Each root arm of an octocopter is an octagonal tube pushed into a socket. This piece fills the gap at the socket's mouth, so that the arm has no play in flight.

- Tube: 50 mm across flats, corners rounded to 7 mm, anodised.
- Socket: a conical seat round the tube, 57.6 mm wide at the mouth and narrowing inward at 8 degrees a side for 13 mm.
- Ring nut: its flat lip pushes the piece inward, starting 3 mm outside the mouth.
- The tube slides in after this piece and the nut are in place.
- Load: the arm presses sideways here with about 3.5 kN at full thrust.
- Outdoors, with spray and dust.
- 1,000 a year.

An 8 degree cone turns each millimetre of nut travel into 0.28 mm on the diameter. For that the ring must be able to close, so it has one slit of 2 mm, enough for about 0.6 mm on the diameter.

The ring is 12 mm long: 9 mm in the seat and 3 mm proud for the nut to push. That leaves 4 mm of seat free ahead of it. Over the 9 mm and the tube's 50 mm width, 3.5 kN presses with about 8 MPa, which PA12 bears.

The bore is the tube's own octagon, so the load spreads over the flats. The wall is thinnest at the inner end, about 1 mm at the corners. A small chamfer at the outer end leads the tube in.

Powder printing makes the octagon, cone and slit in one go, without a mould.

The part in build123d (millimetres):

```python
"""Root wedge. x runs outward along the tube; the socket's mouth is at x = 17."""

import math
from build123d import *

CUT = Mode.SUBTRACT
WALL = 3
DRAFT = 1
ROOT_AF = 50
ROOT_R = 7
SOCKET_MOUTH = 17
RING_X = 4
RING_L = 19
WEDGE_D, WEDGE_L, WEDGE_ANGLE, WEDGE_SLIT = 57.6, 12, 8, 2  # the ring nut drives a slit wedge between socket and tube; size at the mouth
LEAD_IN = 0.8


def outline(points, radius=0, inset=0, plane=Plane.XY):
    """A polygon with rounded corners, drawn in by inset."""
    with BuildSketch(mode=Mode.PRIVATE) as flat:
        with BuildLine():
            Polyline(*points, close=True)
        make_face()
        if inset:
            offset(amount=-inset, kind=Kind.INTERSECTION)
        if radius:
            fillet(flat.vertices(), radius)
    return plane * flat.face()


def octagon(flats, x=0, radius=ROOT_R):
    """The root tube's section, across x."""
    corner = flats / 2 / math.cos(math.pi / 8)
    return outline([(corner * math.cos(a), corner * math.sin(a)) for a in (math.pi / 8 + k * math.pi / 4 for k in range(8))], radius, plane=Plane.YZ.offset(x))


def prism(face, way, draft=DRAFT):
    """The face drawn out along way, narrowing by the draft."""
    way = Vector(way)
    body = Solid.extrude(face, way)
    if not draft:
        return body
    sides = [f for f in body.faces() if abs(f.normal_at().dot(way.normalized())) < 0.5]
    return body.draft(sides, Plane(face.center(), z_dir=way), draft)


def rod(at, way, d, length, draft=0):
    """A round boss or hole that starts at a point and narrows by the draft."""
    plane = Plane(at, z_dir=way)
    return Solid.make_cone(d / 2, d / 2 - length * math.tan(math.radians(draft)), length, plane) if draft else Solid.make_cylinder(d / 2, length, plane)


def block(x, y, z):
    return Solid.make_box(x[1] - x[0], y[1] - y[0], z[1] - z[0], Plane((x[0], y[0], z[0])))


def wedge_cone(start):
    """The wedge's outside and its seat, from a place in the socket to the mouth."""
    return rod((SOCKET_MOUTH, 0, 0), (-1, 0, 0), WEDGE_D, SOCKET_MOUTH - start, WEDGE_ANGLE)


nose = RING_X + RING_L - WALL
with BuildPart() as wedge:
    add([wedge_cone(nose - WEDGE_L), rod((SOCKET_MOUTH, 0, 0), (1, 0, 0), WEDGE_D, nose - SOCKET_MOUTH, -WEDGE_ANGLE)])
    extrude(octagon(ROOT_AF), nose, dir=(1, 0, 0), mode=CUT)
    add([prism(octagon(ROOT_AF + LEAD_IN, nose, ROOT_R + LEAD_IN / 2), (-LEAD_IN / 2, 0, 0), 45), block((0, nose), (-WEDGE_SLIT / 2, WEDGE_SLIT / 2), (-WEDGE_D, 0))], mode=CUT)

result = wedge.part
```
